Twelve sleeves in a row form the magnetic core of a servo rotor that turns at 4,600 rpm and should have little inertia; that makes 36,000 a year. Together they fill 270 mm of a 47.92 mm shaft, slid on and bonded with a retaining compound that also fills the key's play. The shaft's 8 mm wide key stands 3 mm proud; in the end sleeves only 8.5 mm of its length is fully engaged. Outside sit six rings of eight arc magnets, 45 mm long, 37.5° wide and 42.5 mm in inner radius, each ring carried by two sleeves. To smooth the torque, each ring must be turned 5/6° from the last, and the magnets need placing while their glue sets. Peak torque is 231 N m, or 19 N m a sleeve.

At 36,000 a year a pressed and sintered part pays, and the press forms ribs, keyways and holes in one stroke. Each sleeve is 22.5 mm long, half a magnet, since a short part presses to a more even density.

One shape serves all six magnet positions. Its three keyways are offset from the ribs by 0.42°, 1.25° and 2.08°; turning the sleeve over reverses each offset. A nick in one rib tells the keyways apart. They are placed so that, over the whole row, the pulls of the empty ones cancel. Since these lie at different stations, a couple of about 22,000 g mm² is left; balancing the rotor must take it out, with some 80 g mm at each of the two balance rings, which sit 276 mm apart at the ends of the row.

Eight ribs, 1 mm high and 5.4 mm wide, locate the magnets with 0.1 mm to spare on each side. Eight 12 mm holes under the middles of the poles, where the iron carries least flux, take out about 140 g. At the end of the row the key presses with 755 N on 3 × 8.5 mm, or 30 MPa.

The part in build123d (millimetres):

```python
"""Rotor sleeve."""

from math import cos, radians, sin, tan
from build123d import *

STACK_L = 270
CORE_KEY = (8, 7, 250, 4)
CORE_SEAT_D = 48
MAGNET_GLUE = 0.05
POLES, RINGS, MAGNET_ARC, SKEW = 8, 6, 37.5, 5 / 6  # each ring is turned by SKEW against the last
SLEEVE_L = STACK_L / RINGS / 2
CORE_D = 85
CORE_HOLE_D, CORE_HOLE_CIRCLE = 12, 67
CORE_RIB_H, CORE_RIB_PLAY = 1, 0.1  # a rib between each two poles places the magnets
CORE_KEYWAYS = [turn + (k + 0.5) * SKEW for k, turn in enumerate((270, 135, 225))]


def polar(radius, angle):
    return radius * cos(radians(angle)), radius * sin(radians(angle))


def lean(depth, angle):
    return depth * tan(radians(angle))


def rotor_sleeve_outline():
    """The magnets' seats between their ribs; a nick in one rib tells the keyways apart."""
    seat = CORE_D / 2 - MAGNET_GLUE
    rib = 2 * (lean(seat, (360 / POLES - MAGNET_ARC) / 2) - CORE_RIB_PLAY)
    with BuildSketch() as rim:
        Circle(seat)
        with PolarLocations(seat, POLES):
            RectangleRounded(2 * CORE_RIB_H, rib, 0.4)
        with Locations(polar(seat + CORE_RIB_H, 0)):
            Circle(CORE_RIB_H, mode=Mode.SUBTRACT)
    return rim.sketch


def rotor_sleeve_holes():
    """Bore and keyways, and the holes under the poles that lighten the sleeve."""
    width, height, _, depth = CORE_KEY
    with BuildSketch() as holes:
        Circle(CORE_SEAT_D / 2)
        with Locations(*[Rot(0, 0, turn) * Pos(0, depth - height - 0.3 - CORE_SEAT_D / 2) for turn in CORE_KEYWAYS]):
            RectangleRounded(width + 0.1, height, 0.6, align=(Align.CENTER, Align.MIN))
        with PolarLocations(CORE_HOLE_CIRCLE / 2, POLES, 180 / POLES):
            Circle(CORE_HOLE_D / 2)
    return holes.sketch


with BuildPart() as sleeve:
    with BuildSketch():
        add(rotor_sleeve_outline())
        add(rotor_sleeve_holes(), mode=Mode.SUBTRACT)
    extrude(amount=SLEEVE_L)

result = sleeve.part
```
